Loose wiring and a spinning brake armature share one space in a servo motor, and a guard has to part them. It mounts in the 18 mm bore of a 1.6 mm thick wiring board, whose rear face is z 0; through it runs a 13.8 mm shaft at up to 6,000 rpm. A phase socket stands on the board from radius 10.7 mm outward, up to z 6.8. The armature is 37 mm across and its rivet heads begin at z 13.1; the fixed brake body behind it is 38 mm across from z 18.9, with a 41 mm collar at z 22.4. Cores at mains voltage pass outside, leaving 42 mm across for the guard. Make 12,000 a year.

The guard is a narrow tube that opens into a cup. Because cores at mains voltage lie against it, I use flame-rated glass-filled PBT. Both shapes widen the same way, so a mould of two plain halves, parted at the cup's rim, makes it.

A 17.9 mm pilot is glued into the board, with a shoulder 19.4 mm across on its face. The 16 mm bore leaves 1.1 mm round the shaft. The tube stays narrow up to z 10.9, which passes inside the socket and leaves 4.1 mm above it. There the cup opens to 38.6 mm, 0.8 mm clear of the armature all round and 1.1 mm clear of its rivets. It ends at z 21.9: it laps 3 mm over the brake body and stops 0.5 mm short of the collar, which closes the gap to stray cores. Cup walls are 1.1 mm.

The model, in build123d:

```python
"""Brake guard. Its tube sits in the board's bore and its cup laps over the brake, whose collar shuts it in."""

import math
from build123d import *

LEAD = 0.4  # lead-in of bores and seats
SHIELD_L = 26
SHEET, STATOR_SHEETS = 0.5, 102
STACK_L = SHEET * STATOR_SHEETS  # length of the stator's stack of sheets
END_SHEETS = 3  # sheets without teeth at each end of the stack
TOOTH_SHEETS = STATOR_SHEETS - 2 * END_SHEETS
TEETH_X, TEETH_L = SHIELD_L + SHEET * END_SHEETS, SHEET * TOOTH_SHEETS
TEETH_END = TEETH_X + TEETH_L
RING_H = 10
STUD_PLAY = 0.1
BOARD_ID = 18
BOARD_T = 1.6
HOUSING_X = SHIELD_L + STACK_L
WALL_Z = 49  # from the stack's rear end to the wall that the brake is fixed to
BRAKE_L = 20
BRAKE_COLLAR_Z = 3.5
BRAKE_X = HOUSING_X + WALL_Z - BRAKE_L
SHAFT_BREAK = 0.3
BOARD_X = TEETH_END + RING_H
CUP_X, CUP_BORE, CUP_WALL, CUP_PLAY, TUBE_BORE, TUBE_D = 98, 38.6, 1.1, 0.5, 16, 19.4


def tan(degrees):
    return math.tan(math.radians(degrees))


def rounded(corners, plane=Plane.XY):
    """A sketch through corners (x, y, radius)."""
    with BuildSketch() as sketch:
        Polygon(*[c[:2] for c in corners], align=None)
        for x, y, r in corners:
            if r:
                fillet(sketch.vertices().sort_by_distance((x, y, 0))[0], r)
    face = sketch.face()
    return plane * (face if face.normal_at().Z > 0 else -face)


def section(*points):
    """Half a section (radius, z), to be revolved about z."""
    return rounded([(*p, 0)[:3] for p in points], Plane.XZ)


CUP_FLOOR = CUP_X - BOARD_X - BOARD_T
CUP_L = BRAKE_X + BRAKE_COLLAR_Z - CUP_PLAY - BOARD_X - BOARD_T

pilot, tube_r, cup, floor, lean = (BOARD_ID - STUD_PLAY) / 2, TUBE_D / 2, CUP_BORE / 2, CUP_FLOOR, tan(0.6)
neck, rim = tube_r + floor * lean, cup + (CUP_L - floor) * lean
with BuildPart() as guard:
    revolve(section((TUBE_BORE / 2, -BOARD_T), (pilot - SHAFT_BREAK, -BOARD_T), (pilot, SHAFT_BREAK - BOARD_T), (pilot, 0), (tube_r, 0),
                    (neck, floor, 0.5), (cup + CUP_WALL, floor, 1.4), (rim + CUP_WALL, CUP_L), (rim + LEAD, CUP_L), (rim, CUP_L - 2 * LEAD),
                    (cup, floor + CUP_WALL, 0.4), (neck - CUP_WALL, floor + CUP_WALL, 1.5), (tube_r - CUP_WALL, 1.5), (TUBE_BORE / 2 + 0.03, 0.6)), Axis.Z)

result = guard.part
```
